Three of these go into each battery box, 300,000 a year. Each joins the plus of one LR6 cell to the minus of the next, and carries up to 1.5 A indoors.

The two cell axes are 14.8 mm apart. The plate is pushed up into a plastic slot, 0.44 mm thick at its closed top, 5.5 mm above the axes. The slot is 24.64 mm wide there and widens by 0.02 mm for each millimetre downward. The robot's floor shuts it 7.5 mm below the axes. The plate must stay put before that floor is fitted.

In front of the plate stands a 1.1 mm lip, on which a cell's flat end stops. A plus nub, at least 1 mm long, passes it. The plate must touch the nub, but not the flat end of a cell put in backwards. On the minus side a coil spring, 3.6 mm inside and pressing with 5 N, is soldered on and has to be centred.

The slot asks for a thin flat plate, so it is stamped from 0.4 mm DC01 steel. Nickel plating keeps rust off, takes solder and gives a clean contact.

The plate is 24.4 mm wide and slips in easily. A barb on each edge brings it to 24.9 mm at 1 to 3.2 mm below the cell axes. The slot is about 24.8 mm wide there, so each barb bites some 0.05 mm.

A pip is pressed out on each cell's axis, 0.7 mm high. It stays 0.4 mm behind the lip, where a flat end can't reach it but a 1 mm nub does. Its base is 3.4 mm across, so the same pip centres the spring on the minus side. Both ends of the plate are therefore alike.

A 1.5 mm hole midway between the pips is the pilot hole for the stamping tool.

The part in FreeCAD (millimetres):

```python
"""Bridge contact."""

import math
import FreeCAD as App
import Part
from FreeCAD import Vector

CELL_PITCH = 14.8
CONTACT_T = 0.4
CONTACT_W = 10
CONTACT_H = 11
CONTACT_HOLE = 1.5
TAG_W, BITE = 3.6, 0.05
PIP_D, PIP_H = 2, 0.7  # it stays behind the lips of its slot: the shortest plus nub (1 mm) reaches it, a cell's flat end doesn't


def prism(outline, start, end):
    """The outline, with its corners rounded, drawn from start to end along z."""
    points = [Vector(x, y, start) for x, y, radius in outline]
    corners = []
    for i, (x, y, radius) in enumerate(outline):
        p = points[i]
        if not radius:
            corners.append([p])
            continue
        u = (points[i - 1] - p).normalize()
        v = (points[(i + 1) % len(points)] - p).normalize()
        half_angle = u.getAngle(v) / 2
        setback = radius / math.tan(half_angle)
        middle = p + (u + v).normalize() * (radius / math.sin(half_angle) - radius)
        corners.append([p + u * setback, middle, p + v * setback])
    edges = []
    for i, corner in enumerate(corners):
        edges.append(Part.LineSegment(corners[i - 1][-1], corner[0]).toShape())
        if len(corner) == 3:
            edges.append(Part.Arc(*corner).toShape())
    return Part.Face(Part.Wire(edges)).extrude(Vector(0, 0, end - start))


def contact_outline(cells, tag=0):
    """x across the cells and y up, with the radius at each corner. A barb on each edge grips the slot, and the body's floor shuts the plate in."""
    half, high = (CONTACT_W + CELL_PITCH * (cells - 1)) / 2, CONTACT_H / 2
    edge = [(half - 0.2, 0.1 - CELL_PITCH / 2, 0.5), (half - 0.2, -3.4, 0), (half + BITE, -3.2, 0), (half + BITE, -1, 0), (half - 0.2, 1, 0), (half - 0.2, high, 1.6)]
    if tag:
        edge += [(TAG_W / 2, high, 0.2), (TAG_W / 2, high + tag, 1)]
    return edge + [(-x, y, radius) for x, y, radius in edge[::-1]]


def contact_pips(cells):
    """One on each cell's axis: it meets the plus nub, or centres the spring."""
    return [(CELL_PITCH * (k - (cells - 1) / 2), 0) for k in range(cells)]


def contact_holes(cells, tag=0):
    """The lead's eye in the tag, or the pilot hole of a bridge."""
    return [(0, CONTACT_H / 2 + tag - TAG_W / 2 - 0.1) if tag else (0, 0)]


cells = 2
tag = 0

outline = contact_outline(cells, tag)
plate = prism(outline, 0, CONTACT_T)
for x, y in contact_holes(cells, tag):
    plate = plate.cut(Part.makeCylinder(CONTACT_HOLE / 2, CONTACT_T + 2, Vector(x, y, -1)))
for x, y in contact_pips(cells):
    plate = plate.fuse(Part.makeCone(PIP_D / 2 + PIP_H, PIP_D / 2, PIP_H, Vector(x, y, CONTACT_T)))
plate = plate.removeSplitter()
for x, y in contact_pips(cells):
    plate = plate.cut(Part.makeCone(PIP_D / 2 + PIP_H, PIP_D / 2, PIP_H, Vector(x, y, 0)))

result = plate
Part.show(result)
```
